Buffers a small air slide at each end of its stroke; two work together each time.
- Sits round a 12 mm shaft and must stay in place on it unaided.
- One side rests on a flat steel or aluminium face. The other strikes an aluminium face with a hole 13.6 mm across at the shaft; on one side the struck part ends 11 mm from the shaft's axis.
- Each takes 0.1 J a stroke and then up to 206 N steadily.
- It may give at most 1.5 mm in a blow, or metal meets inside.
- Up to 4.5 mm of shaft length is free for it.
- Grease and dust are about; up to 20 strokes a minute.
- A depot replaces it by hand. 12,000 a year.

A flat ring is enough, and a flat ring can be die-cut from sheet, which needs no mould. NBR stands the grease. At 90 Shore A it is stiff enough to give a repeatable stop.

The outside is 22 mm, which brings it flush with the side of the struck part. That leaves a contact ring of 235 mm² and a steady pressure of 206 / 235 = 0.9 MPa. The bore is 11.5, so the pad grips the 12 mm shaft by its own stretch and slides off by hand.

At 3.5 mm thick it would have to lose over 40 % of its height before metal met inside. How long it stands 0.1 J at this rate is to be tested.

The part in build123d (millimetres):

```python
"""Shock pad."""

from build123d import *

PAD_D = 22
PAD_T = 3.5  # sheet of 90 Shore A
PAD_BORE = 11.5  # snug on the shaft
d = PAD_D
bore = PAD_BORE
thickness = PAD_T

with BuildPart() as ring:
    with BuildSketch():
        Circle(d / 2)
        Circle(bore / 2, mode=Mode.SUBTRACT)
    extrude(amount=thickness)

result = ring.part
```
